Rear housing of a 450 W servo motor, in coolant splash; 5,000 a year. Depths count rearward from its face on the stator. Angles run anticlockwise from the right, seen from the stator with the receptacle on top.
- Stator: 85 mm across flats, hollowed corners; spigot 75.97 mm, 2 high. Winding and leads fill the ring from 42 to 72 mm diameter, to depth 26.
- Four M4 bolts, 3.2 kN each, on an 84 mm circle at 30°, 150°, 210° and 330°. Heads 7.6 mm across, seated at depth 22.5. Behind each, a rubber plug for an 8 mm bore keeps coolant out at the encoder's face.
- Bearing 12 x 32 x 10, front at depth 20.5, 82 N radial. It must slide; spring and shim take 2.1 mm behind it.
- Coupling 19 mm across, depth 34 to 57. Fitters must see and turn it at depth 47, from the side and from above.
- Encoder: face at depth 61.5, register 73.97 mm, 5 high, with an O-ring round it, true within 0.05. M3 screws at radius 50, at 48° and every 90°.
- Power receptacle on top: axis at depth 18.5, face 54 mm above the shaft. Flange 35 square, M3 on 27 square, barrel 25.4 mm.
- Protective earth: ring terminal 8 mm across under its own M4 x 8 screw, on bare metal at depth 26, radius 28, 40°.

With so many seats in one shell, a die casting in A380 pays at this volume. Four slides form the outside, and two end cores meet in the shaft's hole.

A 3.5 mm wall divides the winding's room from the coupling's. The bearing boss on it is 39 mm across at its tip, and about 4 mm thick round a 32.02 mm seat in which the ring slides. The boss runs forward as a tube, so leads cannot touch the shaft.

The bolt heads bear on ledges 8 mm thick, at the bottom of 8 mm wells. The encoder's screws lie out in the hollowed corners, so the corners fill out into ears at the rear.

A pedestal, 36 mm square at its foot, carries the receptacle. Openings of 14 mm on the side and on top, at depth 47, give sight of the coupling. Each has a recess for a plug and notches for prying it out.

Spigot seat, bearing seat and register are turned, because alignment depends on them.

The part in CadQuery (millimetres):

```python
"""Rear bracket.

Its face on the stator lies at z = 0, and depths run toward -z. y is up; the near side is -x.
"""

import math
import cadquery as cq

BODY = 85  # across flats
LOBE = 26.5  # half width of a flat, to the corner scoop
SCOOP = (33.6, 27)  # where the scoop's flank meets its floor
LOBE_R, SCOOP_R = 4, 5
TIE_PCD, TIE_ANGLES = 84, (30, 150, 210, 330)  # tie bolts in the side lobes
SPARE_ANGLES = (60, 120, 240, 300)  # the other lobes are cored out
TIE_HOLE = 4.5
SPIGOT_D = 76
SPIGOT_SEAT = 2.5
CHAMBER_D = 74.8  # room for the end turns, at its mouth
STOCK = 0.5  # on machined faces of die castings
CORE_DRAFT = 1.5
PIN_DRAFT = 1
EDGE, FINE_EDGE = 0.3, 0.2  # break on cut edges that a hand meets; the finer one on narrow ledges
FLOAT = 0.02  # in the seat of an outer ring that slides
M3 = 3
TIE_WELL_D = 6
REAR_L = 61.5
EAR_T, EAR_RUN = 7.5, 2.5
RAMP_L, RAMP_W, RAMP_FOOT, RAMP_TOP = 8, 20, 42.3, 46.5  # in the floor of each scoop, up to the ear; foot and top from the axis
EAR_LOBE, EAR_CORNER = 33.3, (39.9, 35.4)
PEDESTAL, PEDESTAL_TOP, PEDESTAL_MID, PEDESTAL_BORE = 36, 54, 18.5, 29
PEDESTAL_R, PEDESTAL_DRAFT = 2, 1.3
PLUG_MID, PLUG_HOLE, PLUG_RECESS, PLUG_SINK = 47, 14, 20.5, 2.5
NOTCH_W, NOTCH_L, NOTCH_SINK = 8.5, 28, 2
REAR_WALL, REAR_WALL_T = 34, 3.5
REAR_BEARING, REAR_BEARING_DEPTH = (12, 32, 10), 20.5  # 6201
REAR_BOSS_D, REAR_HOLE_D = 39, 24
GUARD_DEPTH, GUARD_BORE = 4, 34.8  # the boss runs on as a tube that keeps the leads off the shaft
REAR_STEP, REAR_LEAD = REAR_BEARING_DEPTH - 1, 0.6  # mouth of the bearing's seat
REAR_WAVE = (31.6, 26.4, 0.4, 1.6)  # outside, inside, thickness, working height
REAR_SHIM = (22, 31.9, 0.5)  # DIN 988 22 x 32, keeps the wave washer off the aluminium
REAR_SEAT_D, REAR_SEAT = REAR_BEARING[1] + FLOAT, REAR_BEARING_DEPTH + REAR_BEARING[2] + REAR_WAVE[3] + REAR_SHIM[2]
TIE_SEAT, TIE_LEDGE, TIE_BORE = 22.5, 8, 8
LEAD_ROOM_W, LEAD_ROOM_TOP = 32, 40.3
EARTH_R = 28
EARTH_ANGLE = 40
EARTH_FACE = 26
EARTH_DEPTH = 9
EARTH_SPOT_D = 11  # spot face, kept free of paint
BASE_SCREW_R = 50
BASE_SCREW_ANGLE = 48
REGISTER_D = 74
REGISTER_SEAT = 5.5
POWER = dict(flange=35, thick=2.6, holes=27, thread=28.6, barrel=25.4)  # MS3102A18-12P, 1-1/8-18 UNEF
RECEPTACLE_DEPTH = 8


def polar(radius, angle):
    return radius * math.cos(math.radians(angle)), radius * math.sin(math.radians(angle))


def ring(radius, angles, z=0):
    return [(*polar(radius, a), z) for a in angles]


def quarters(angle):
    return [angle + 90 * k for k in range(4)]


def square(side):
    return [(sx * side / 2, sy * side / 2) for sx, sy in ((1, 1), (-1, 1), (-1, -1), (1, -1))]


def lean(depth, angle):
    """What a drafted face moves over that depth."""
    return depth * math.tan(math.radians(angle))


def copies(tool, points, plane="XY"):
    """The tool at each of these points of a plane."""
    return cq.Workplane(plane).pushPoints(points).eachpoint(lambda loc: tool.val().moved(loc), True)


def outline(corners):
    """A closed wire from corners (u, v), or (u, v, radius) where they are rounded."""
    face = cq.Face.makeFromWires(cq.Wire.makePolygon([cq.Vector(*c[:2]) for c in corners], close=True))
    for radius in sorted({c[2] for c in corners if len(c) > 2}):
        spots = [cq.Vector(*c[:2]) for c in corners if c[2:] == (radius,)]
        face = face.fillet2D(radius, [v for v in face.Vertices() if any((v.Center() - s).Length < 1e-6 for s in spots)])
    return face.outerWire()


def rounded(width, height, radius):
    return cq.Sketch().rect(width, height).vertices().fillet(radius).reset()


def half_section(*corners):
    """Half of a round piece, as (radius, z) corners."""
    return cq.Workplane("XZ").placeSketch(cq.Sketch().face(outline(corners)))


def turned(*corners):
    """A round piece about z from its half section."""
    return half_section(*corners).revolve(360, (0, 0, 0), (0, 1, 0))


def core_pin(mouth_d, depth, draft=PIN_DRAFT, way=-1):
    """A tapered pin of a die, from z = 0 along that way."""
    return turned((0, 0), (mouth_d / 2, 0), (mouth_d / 2 - lean(depth, draft), way * depth), (0, way * depth))


def tapped(d, pitch, depth):
    """A blind tapped hole down from z = 0: thread, the last of the tap drill, its point."""
    r, full = (d - pitch) / 2, depth - 2 * pitch
    return turned((0, 0), (d / 2, 0), (d / 2, -full), (r, -full), (r, -depth), (0, -depth - lean(r, 31)))


def body_corners(lobe, scoop):
    c, d = scoop
    quarter = [(BODY / 2, lobe, LOBE_R), (c, d, SCOOP_R), (d, c, SCOOP_R), (lobe, BODY / 2, LOBE_R)]
    return [(*[(u, v), (-v, u), (-u, -v), (v, -u)][k], r) for k in range(4) for u, v, r in quarter]


def rim(part, side):
    """The outer edges of the widest face on that side."""
    wires = [face.outerWire() for face in part.faces(side).vals()]
    return part.newObject(max(wires, key=lambda wire: wire.Length()).Edges())


def facing_up(height, z=0):
    """A plane on top of a casting, square to its y."""
    return cq.Plane((0, height, z), (1, 0, 0), (0, 1, 0))


PLUG_PLANES = [cq.Plane((-BODY / 2, 0, -PLUG_MID), (0, 1, 0), (-1, 0, 0)), facing_up(BODY / 2, -PLUG_MID)]
REAR_PARTING = REAR_WALL + 1  # where the two end cores meet in the shaft's hole


def ear_section(z, share):
    """The body's section where that share of each scoop has filled up."""
    mix = lambda a, b: a + (b - a) * share
    return outline(body_corners(mix(LOBE, EAR_LOBE), tuple(map(mix, SCOOP, EAR_CORNER)))).moved(cq.Location((0, 0, z)))


def rear_shell():
    """The outside of the rear bracket, which four slides form."""
    ear, sweep = EAR_T - REAR_L, math.radians(75)
    shell = cq.Workplane().add(ear_section(STOCK, 0)).toPending().extrude(ear + EAR_RUN - STOCK)
    turns = [sweep * k / 5 for k in range(6)]
    sections = [ear_section(ear + EAR_RUN * (1 - math.sin(t) / math.sin(sweep)), (1 - math.cos(t)) / (1 - math.cos(sweep))) for t in turns]
    shell = shell.union(cq.Workplane(obj=cq.Solid.makeLoft(sections)))
    shell = shell.union(cq.Workplane().add(ear_section(ear, 1)).toPending().extrude(-EAR_T - STOCK))
    ramp = half_section((RAMP_FOOT, ear - 1), (RAMP_TOP, ear - 1), (RAMP_TOP, ear), (RAMP_FOOT, ear + RAMP_L)).extrude(RAMP_W / 2, both=True)
    for angle in quarters(45):
        shell = shell.union(ramp.rotate((0, 0, 0), (0, 0, 1), angle))
    shell = shell.union(
        cq.Workplane(facing_up(BODY / 2, -PEDESTAL_MID))
        .placeSketch(rounded(PEDESTAL, PEDESTAL, PEDESTAL_R))
        .extrude(PEDESTAL_TOP + STOCK - BODY / 2, taper=PEDESTAL_DRAFT)
    )
    reach = PEDESTAL / 2 + 0.4
    foot = cq.selectors.BoxSelector((-reach, BODY / 2 - 0.1, -PEDESTAL_MID - reach), (reach, BODY / 2 + 0.1, -PEDESTAL_MID + reach))
    return shell.edges(foot).fillet(0.8)


def rear_front_core():
    """What the die forms from the stack's side: the room for end turns and leads, the bearing's boss and bore."""
    bore, guard, hole = REAR_BEARING[1] / 2 - STOCK, GUARD_BORE / 2, REAR_HOLE_D / 2
    core = turned((0, STOCK), (CHAMBER_D / 2, STOCK), (CHAMBER_D / 2 - lean(REAR_WALL, CORE_DRAFT), -REAR_WALL, 2),
                  (REAR_BOSS_D / 2 + lean(REAR_WALL - GUARD_DEPTH, CORE_DRAFT), -REAR_WALL, 1.5), (REAR_BOSS_D / 2, -GUARD_DEPTH, 0.8),
                  (guard, -GUARD_DEPTH, 0.8), (guard - lean(REAR_STEP - GUARD_DEPTH, CORE_DRAFT), -REAR_STEP), (bore + 0.25, -REAR_STEP),
                  (bore - 0.3, STOCK - REAR_SEAT), (hole + 0.2, STOCK - REAR_SEAT), (hole, -REAR_PARTING), (0, -REAR_PARTING))
    # room for the leads under the pedestal
    core = core.union(
        cq.Workplane("XY", origin=(0, LEAD_ROOM_TOP - 6, STOCK))
        .placeSketch(rounded(LEAD_ROOM_W, 12, 2.5))
        .extrude(-REAR_WALL - STOCK, taper=1.2)
    )
    earth = polar(EARTH_R, EARTH_ANGLE)
    return (
        core.cut(core_pin(10, REAR_WALL - EARTH_FACE + STOCK, 3, 1).translate((*earth, -REAR_WALL)))  # earth boss
        .union(core_pin(3.1, 7, 2).translate((*earth, STOCK - EARTH_FACE)))
        .union(copies(core_pin(TIE_WELL_D, 19, 1.5), ring(TIE_PCD / 2, SPARE_ANGLES, STOCK)))
        .union(copies(core_pin(TIE_WELL_D, TIE_SEAT - TIE_LEDGE + STOCK, 1.5), ring(TIE_PCD / 2, TIE_ANGLES, STOCK)))
    )


def rear_back_core():
    """What the die forms from the encoder's side: the coupling's room and the wells of the tie bolts."""
    end, wall, mouth, hole = -REAR_L - STOCK, -REAR_WALL - REAR_WALL_T, REGISTER_D / 2 - STOCK + 0.1, REAR_HOLE_D / 2
    return (
        turned((0, end), (mouth, end), (mouth - lean(wall - end, CORE_DRAFT), wall, 2), (hole + 0.2, wall), (hole, -REAR_PARTING), (0, -REAR_PARTING))
        .union(copies(core_pin(TIE_BORE - STOCK, 38, way=1), ring(TIE_PCD / 2, TIE_ANGLES + SPARE_ANGLES, end)))
        .union(copies(core_pin(6, EAR_T, 2, 1), ring(TIE_PCD / 2, quarters(45), end)))  # lightens the ears
    )


def plug_core():
    """Recess, pry notches and hole of a plug, below z = 0."""
    return (
        core_pin(PLUG_RECESS, PLUG_SINK, 5)
        .union(cq.Workplane().placeSketch(rounded(NOTCH_L, NOTCH_W, 1)).extrude(-NOTCH_SINK, taper=5))
        .union(core_pin(PLUG_HOLE, 7, 1).translate((0, 0, -PLUG_SINK)))
    )


def rear_slide_cores():
    """What the slides form: on the near side a plug's seat, on top a second one and the pedestal's bore."""
    near, top = [copies(plug_core(), [(0, 0)], plane) for plane in PLUG_PLANES]
    pedestal = facing_up(PEDESTAL_TOP + STOCK, -PEDESTAL_MID)
    top = top.union(copies(core_pin(PEDESTAL_BORE, 23, CORE_DRAFT), [(0, 0)], pedestal))
    top = top.union(copies(core_pin(2.4, 6, 2), square(POWER["holes"]), pedestal))
    return near, top


spigot, bore, register = SPIGOT_D / 2, REAR_SEAT_D / 2, REGISTER_D / 2
bracket = rear_shell()
for core in (rear_front_core(), rear_back_core(), *rear_slide_cores()):
    bracket = bracket.cut(core)
# Stack face, spigot seat and bearing seat
bracket = bracket.cut(turned((0, 2), (BODY, 2), (BODY, 0), (spigot + 0.3, 0), (spigot, -0.3), (spigot, -SPIGOT_SEAT), (bore + REAR_LEAD, -SPIGOT_SEAT),
                             (bore + REAR_LEAD, -REAR_STEP), (bore, -REAR_STEP - REAR_LEAD), (bore, -REAR_SEAT), (0, -REAR_SEAT)))
# Encoder face and its register, with a lead-in for the O-ring
bracket = bracket.cut(turned((0, -REAR_L - 2), (BODY, -REAR_L - 2), (BODY, -REAR_L), (register + 0.4, -REAR_L), (register, 1 - REAR_L),
                             (register, REGISTER_SEAT - REAR_L), (0, REGISTER_SEAT - REAR_L)))
ties = ring(TIE_PCD / 2, TIE_ANGLES, -TIE_SEAT)
base_screws = ring(BASE_SCREW_R, quarters(BASE_SCREW_ANGLE), -REAR_L)
earth = (*polar(EARTH_R, EARTH_ANGLE), -EARTH_FACE)
pedestal = facing_up(PEDESTAL_TOP, -PEDESTAL_MID)
bracket = (
    bracket.cut(cq.Workplane().pushPoints(ties).circle(TIE_HOLE / 2).extrude(TIE_SEAT))
    .cut(cq.Workplane().pushPoints(ties).circle(TIE_BORE / 2).extrude(TIE_SEAT - REAR_L))
    .cut(cq.Workplane().pushPoints(base_screws).circle(M3 / 2).extrude(EAR_T + EAR_RUN))
    .cut(cq.Workplane("XY", origin=earth).circle(EARTH_SPOT_D / 2).extrude(2 * STOCK))
    .cut(tapped(4, 0.7, EARTH_DEPTH).translate(earth))
    .cut(cq.Workplane(pedestal).rect(PEDESTAL, PEDESTAL).extrude(2))
    .cut(copies(tapped(M3, 0.5, RECEPTACLE_DEPTH), square(POWER["holes"]), pedestal))
)
bracket = rim(bracket, "<Z").chamfer(EDGE)
bracket = rim(bracket, ">Y").chamfer(FINE_EDGE)

result = bracket
```
